Each suction cup on the gripper rides on a sliding rod, 4,000 of them a year. Measure from the front end of its guide, positive toward the cup.

- **Guide:** a PTFE-lined bush, bore 8 mm, from −10 to 0. A fixed lip with an 8.3 mm hole goes on to +1.
- **Rear stop:** a wire snap ring DIN 7993 A8, resting on the bush's rear end when the cup hangs. It is pushed on from behind.
- **Spring:** inside diameter 9.8 mm, between +1 and the cup holder's shoulder, which is at +16.7 with the cup out.
- **Cup holder:** an M5 stud 13 mm long, its first 1.5 mm plain.

The stroke is 10 mm, with a firm stop at its end before the spring closes. Nothing may pass −22, where a rail lies. The cup pulls 9 N, and 4.5 N sideways at 23 mm beyond the shoulder. It runs dry, indoors, and may turn.

A PTFE lining wants a smooth shaft that won't rust. The rod is turned from stainless 303 and ground to 7.97 mm where it slides, with a 1.1 mm relief for the wheel.

The collar is the inward stop. At 9.4 mm it can't enter the 8.3 mm lip, and its length of 5.7 mm leaves 10 of the spring's 15.7 mm as stroke. It also centres the coils, and its coned nose leads into them.

The ring's groove is 7.2 mm across and 1.5 mm from the rear end, where a cone spreads the ring as it is pushed on. The rod is 28.5 mm long, so its tail stops 0.15 mm short of the rail.

The collar's end is drilled 17 mm deep and tapped M5 to 14.5 mm, with a 5.2 mm counterbore for the plain shank. At the relief, outside the thread, the side force gives about 4 MPa.

CAD program (FreeCAD, mm):

```python
"""Plunger rod. Grooved for the stop ring near Z = 0, and tapped M5 for the cup holder at the collar.

Z = 0 is the rod's rear end, 11.85 mm behind the guide's front end with the cup out; Z points toward the cup.
"""

import math
import FreeCAD as App
import Part
from FreeCAD import Vector

LEAD_IN = 0.3
BOSS_TOP = 24
SPRING_SEAT_DEPTH = 1
BOSS_LIP = 1  # holds the guide sleeve against the hanging load, and is the inward stop
SLEEVE_L = 10
SLEEVE_CHAMFER = 0.2
RING_WIRE = 0.8
STROKE = 10
ROD_D = 8
ROD_PLAY = 0.03
ROD_TIP_D, ROD_TIP_L = 7, 0.8  # a cone that leads into the sleeve and spreads the stop ring
GROOVE_D, GROOVE_R, GROOVE_AT = 7.2, 0.5, 1.5  # for the stop ring, to DIN 7993
COLLAR_D = 9.4  # inward stop and spring pilot
COLLAR_NOSE_D, COLLAR_NOSE_L = 9, 0.8  # leads the collar through the coils
RELIEF_D, RELIEF_W = 7.6, 1.1  # run-out for the grinding wheel
THREAD_D = 5
TAP_DRILL = 4.2
STUD_TAP_DEPTH, STUD_DRILL_DEPTH, DRILL_ANGLE = 14.5, 17, 118
SHANK_BORE, SHANK_BORE_L = 5.2, 2.8  # takes the plain shank of the holder's stud
HOLDER_AT = 38.7  # its shoulder with the cup out, from the rail, which lies 22 behind the guide's front end
SPRING_AT = BOSS_TOP - SPRING_SEAT_DEPTH
SPRING_L = HOLDER_AT - SPRING_AT
COLLAR_L = SPRING_L - STROKE
LIP_AT = SPRING_AT - BOSS_LIP
SLEEVE_AT = LIP_AT - SLEEVE_L
RING_AT = SLEEVE_AT - math.sqrt((RING_WIRE / 2) ** 2 - SLEEVE_CHAMFER ** 2)  # it lies in the sleeve's chamfer
ROD_AT = RING_AT - GROOVE_AT
ROD_L = HOLDER_AT - ROD_AT


def drill_point(d):
    return d / 2 / math.tan(math.radians(DRILL_ANGLE / 2))


shank, collar, shoulder = (ROD_D - ROD_PLAY) / 2, COLLAR_D / 2, ROD_L - COLLAR_L
profile = [
    (0, 0), (ROD_TIP_D / 2, 0), (shank, ROD_TIP_L), (shank, shoulder - RELIEF_W), (RELIEF_D / 2, shoulder - RELIEF_W),
    (RELIEF_D / 2, shoulder), (COLLAR_NOSE_D / 2, shoulder), (collar, shoulder + COLLAR_NOSE_L),
    (collar, ROD_L - LEAD_IN), (collar - LEAD_IN, ROD_L),
    (SHANK_BORE / 2 + LEAD_IN, ROD_L), (SHANK_BORE / 2, ROD_L - LEAD_IN),
    (SHANK_BORE / 2, ROD_L - SHANK_BORE_L), (THREAD_D / 2, ROD_L - SHANK_BORE_L),
    (THREAD_D / 2, ROD_L - STUD_TAP_DEPTH), (TAP_DRILL / 2, ROD_L - STUD_TAP_DEPTH),
    (TAP_DRILL / 2, ROD_L - STUD_DRILL_DEPTH), (0, ROD_L - STUD_DRILL_DEPTH - drill_point(TAP_DRILL)),
    (0, 0)]
face = Part.Face(Part.makePolygon([Vector(r, 0, z) for r, z in profile]))
rod = face.revolve(Vector(0, 0, 0), Vector(0, 0, 1), 360)
rod = rod.cut(Part.makeTorus(GROOVE_D / 2 + GROOVE_R, GROOVE_R, Vector(0, 0, GROOVE_AT)))

result = rod
Part.show(result)
```
